- Anchors a stretched clear film, 0.2 mm thick, inside one half of a see-through polystyrene box.
- Datum: centre of the flat seat it stands on; z towards the film; mm.
- Reference outline (x/y/radius, mirrored about x = 0): 0/−58/24, 16/−65.5/24, 65.5/−65.5/15.5, 65.5/61/15.5, 33/61/16, 23/65.5/16.
- Inside it stands a rib: outer face 4.8 within the outline at z = 0, leaning inward by 1°, crest at z = 3.9, root radius 0.5.
- Outside it is a wall, 2.1 within the outline.
- The film passes over the rib's crest, which alone must set its height. It pulls inward with 0.5 N/mm.
- After bonding, a blade trims the film round the outside and needs 0.3 of gap.
- Must come out with a pick when a film is replaced.
- −10 to 50 °C. 6,000 a year.

The part is a hoop that follows the rib. Clear polystyrene, like the box, keeps the view open and expands at the same rate, so the fit does not change with temperature. It is injection moulded, with a 2.4 mm wall, even but for two notches, and 1° of draft that matches the rib's lean.

The bore is 0.05 mm a side tighter than the rib, a light press fit. The film's pull then draws the hoop against the rib, so no glue or clip is needed there. A 0.6 mm lead-in at the foot starts the press and clears the rib's root radius.

The hoop is 3.55 mm high. The film therefore climbs 0.35 mm to the crest, and neither hoop nor glue affects its height. The flat top gives the bond 2.4 mm of width: 0.5 / 2.4 = 0.2 MPa in shear. Outside, 0.4 to 0.5 mm stays free for the blade.

A plain hoop would not come out with a pick: its foot would lie flat on the seat and its outside would be smooth beside a gap of 0.4 mm, so the tip would have nothing to catch. The hoop therefore has a notch 4 mm wide in the middle of its left and right sides: 1 mm deep down the whole outside, which gives the pick 1.4 mm of room, and 1 mm high right through under the foot, for its tip. A hook 2 mm long goes down sideways, through the old film's loose edge, and is turned in under the foot, where it catches at least 2 − 1.4 = 0.6 mm. The bond is 1.4 mm wide there, at 0.5 / 1.4 = 0.36 MPa.

The model, in OpenSCAD:

```openscad
// Frame. A hoop that stands on the shell's seat, round the lip, and anchors the film on its top face.
// The shell is the box half, the lip its rib, and the collar its wall outside the hoop; the collar's outside is the reference outline.

$fn = 192;
eps = 0.01;

WAFER_T = 0.5;
DRAFT = 1;
COLLAR = 131;
COLLAR_R = 15.5;
COLLAR_H = 7;  // low and stout, against the film's pull
SHOULDER_T = 3;
STEP = 4.5;  // the collar steps in at the hinges
STEP_X = 23;
STEP_RUN = 10;
STEP_R = 16;
SCOOP = 7.5;  // and curves in behind the latch
SCOOP_X = 16;
SCOOP_R = 24;
SEAT_H = COLLAR_H - SHOULDER_T;
FILM_T = 0.2;  // as stretched
LIP_INSET = 4.8;
FRAME_T = 2.4;  // it leaves a gap to the collar, for the trimming rule
FRAME_GRIP = 0.05;  // a side, on the lip; the film's pull then clamps it there
LEAD_IN = 0.6;
NOTCH_W = 4;  // a pick's hook goes down it sideways and is turned in under the foot
NOTCH_D = 1;  // into the outside
NOTCH_H = 1;  // under the foot
FRAME_INSET = LIP_INSET + FRAME_GRIP - FRAME_T;
FRAME_H = SEAT_H - FILM_T - WAFER_T / 2;  // lower than the crest, so that neither frame nor glue can hold the box open

// The collar's corners, counterclockwise: x, y, fillet radius
half = COLLAR / 2;
right = [
    [SCOOP_X, -half, SCOOP_R],
    [half, -half, COLLAR_R],
    [half, half - STEP, COLLAR_R],
    [STEP_X + STEP_RUN, half - STEP, STEP_R],
    [STEP_X, half, STEP_R]
];
corners = concat(
    [[0, SCOOP - half, SCOOP_R]],
    right,
    [for (i = [len(right) - 1 : -1 : 0]) [-right[i][0], right[i][1], right[i][2]]]
);

function xy(p) = [p[0], p[1]];
function unit(v) = v / norm(v);

// One rounded corner p between its neighbours a and b, moved in by inset
function corner_arc(a, p, b, r, inset) =
    let (
        u = unit(p - a),
        v = unit(b - p),
        turn = atan2(u[0] * v[1] - u[1] * v[0], u * v),
        centre = p + unit(v - u) * r / cos(turn / 2),
        radius = sign(turn) * r - inset,  // negative on an inner corner
        start = atan2(u[1], u[0]) - 90,
        steps = ceil($fn * abs(turn) / 360)
    )
    [for (i = [0 : steps])
        let (angle = start + turn * i / steps)
        centre + radius * [cos(angle), sin(angle)]];

// The collar's plan, which the frame and the film follow further in.
function collar_outline(inset = 0) =
    let (n = len(corners))
    [for (i = [0 : n - 1])
        each corner_arc(xy(corners[(i + n - 1) % n]), xy(corners[i]),
                        xy(corners[(i + 1) % n]), corners[i][2], inset)];

// The plan from z0 to z1, with walls that lean in by taper; inset applies at z = 0
module tapered_collar(inset, taper, z0, z1) {
    bottom = collar_outline(inset + z0 * tan(taper));
    top = collar_outline(inset + z1 * tan(taper));
    n = len(bottom);
    polyhedron(
        points = concat(
            [for (p = bottom) [p[0], p[1], z0]],
            [for (p = top) [p[0], p[1], z1]]
        ),
        faces = concat(
            [[for (i = [0 : n - 1]) i]],
            [[for (i = [2 * n - 1 : -1 : n]) i]],
            [for (i = [0 : n - 1]) [i, i + n, (i + 1) % n + n]],
            [for (i = [0 : n - 1]) [i, (i + 1) % n + n, (i + 1) % n]]
        ),
        convexity = 6
    );
}

module frame_window() {
    tapered_collar(FRAME_INSET + FRAME_T, DRAFT, -eps, FRAME_H + eps);
    tapered_collar(FRAME_INSET + FRAME_T - LEAD_IN, 45, -eps, 2 * LEAD_IN);
}

// Left and right: down the whole outside, and right through under the foot.
// The sides widen up and down from z = NOTCH_H, where the mould's halves meet.
module pick_notches() {
    side = [for (z = [-eps, NOTCH_H, FRAME_H + eps])
        [NOTCH_W / 2 + abs(z - NOTCH_H) * tan(DRAFT), z]];
    difference() {
        rotate([90, 0, 90])
            linear_extrude(height = COLLAR, center = true)
                polygon(concat(side, [for (i = [2 : -1 : 0]) [-side[i][0], side[i][1]]]));
        tapered_collar(FRAME_INSET + NOTCH_D, DRAFT, NOTCH_H, FRAME_H + 2 * eps);
    }
}

module frame() {
    difference() {
        tapered_collar(FRAME_INSET, DRAFT, 0, FRAME_H);
        frame_window();
        pick_notches();
    }
}

frame();
```
